Background: a facade robot's washing head rolls on the glass on four small wheels. Each turns on a stub axle that stands out from a plate on one side only.

- Wheel: polyurethane, 50 mm across and 20 mm wide, with a plain 8 mm bore. It must turn freely and cannot be allowed to slip off.
- Plate: aluminium 6061-T6, 4 mm thick, with a 5.5 mm hole at the wheel's centre. Its other face is open to a tool, at the upper two wheels once a housing on two screws is off.
- Load: up to 140 N across the axle, at the middle of the wheel.
- Dirty wash water runs over it all day, and a worn wheel is changed on site.
- Yearly need: 120.

The wheel has no bearing of its own, so the axle is its running surface. It is turned from 303 stainless, which stays smooth in wash water, and is passivated.

A diameter of 7.8 leaves 0.2 of play in the 8 bore. The running length is 21 for a 20 wheel, so 1 is left lengthwise. A head 14 across and 3 thick, turned on the same piece, keeps the wheel on without a clip or washer.

The other end stands flat on the plate. A blind M5 thread in it takes a screw from behind, which reaches 8 deep; with that one screw out, axle and wheel come away together. With a round, smooth head, nothing would hold the axle while the screw is turned, and it would spin along. So the head has two flats, 10 apart, for a spanner. Across them it still stands 1 beyond the wheel's bore on each side, and keeps the wheel on.

The weakest section lies at the plate, where the thread hollows the axle and a chamfer narrows it to 7.2: 140 × 10.5 = 1,470 N mm on 28 mm³ gives 52 MPa, far below the steel's yield.

The axle only stands on the plate there, on a ring of 17 mm² and 24 mm³ round the 5.5 hole. The load would lift one edge of it with 61 MPa, so the screw must clamp with more than 61 × 17 = 1,040 N. Tightened to 2.5 N m, it gives about 2,500 N; the other edge then presses the plate with 147 + 61 = 208 MPa, below the 240 at which its aluminium yields.

CAD program (CadQuery, mm):

```python
"""Wheel axle."""

import math
import cadquery as cq

PITCH = {3: 0.5, 4: 0.7, 5: 0.8, 6: 1.0, 8: 1.25, 10: 1.5}
PLATE_T = 4
WHEEL_W = 20
AXLE_D = 8
SPANNER = 10  # across the head's flats


def thread_depths(d, reach):
    """How deep the tap and its drill go for a screw that reaches so far."""
    thread = math.ceil(2 * reach + 3.2 * PITCH[d]) / 2
    return thread, thread + math.ceil(4 * PITCH[d]) / 2


def tap(piece, d, reach):
    """A blind tapped hole up the middle of the piece, from z = 0."""
    thread, hole = thread_depths(d, reach)
    return (
        piece
        .cut(cq.Workplane("XY").circle(d / 2).extrude(thread))
        .cut(cq.Workplane("XY").circle((d - PITCH[d]) / 2).extrude(hole))
    )


head = (
    cq.Workplane("XY", origin=(0, 0, WHEEL_W + 1))
    .circle(7)
    .extrude(3)
    .edges("%CIRCLE")
    .chamfer(0.3)
)

axle = (
    cq.Workplane("XY")
    .circle(AXLE_D / 2 - 0.1)
    .extrude(WHEEL_W + 1)
    .faces("<Z")
    .edges()
    .chamfer(0.3)
    .union(head)
)
axle = tap(axle, 5, 12 - PLATE_T)

# Two flats on the head, to hold the axle by while its screw is turned
flats = (
    cq.Workplane("XY", origin=(0, 0, WHEEL_W))
    .pushPoints([(s * (SPANNER / 2 + 2), 0) for s in (-1, 1)])
    .rect(4, 16)
    .extrude(5)
)

result = axle.cut(flats)
```
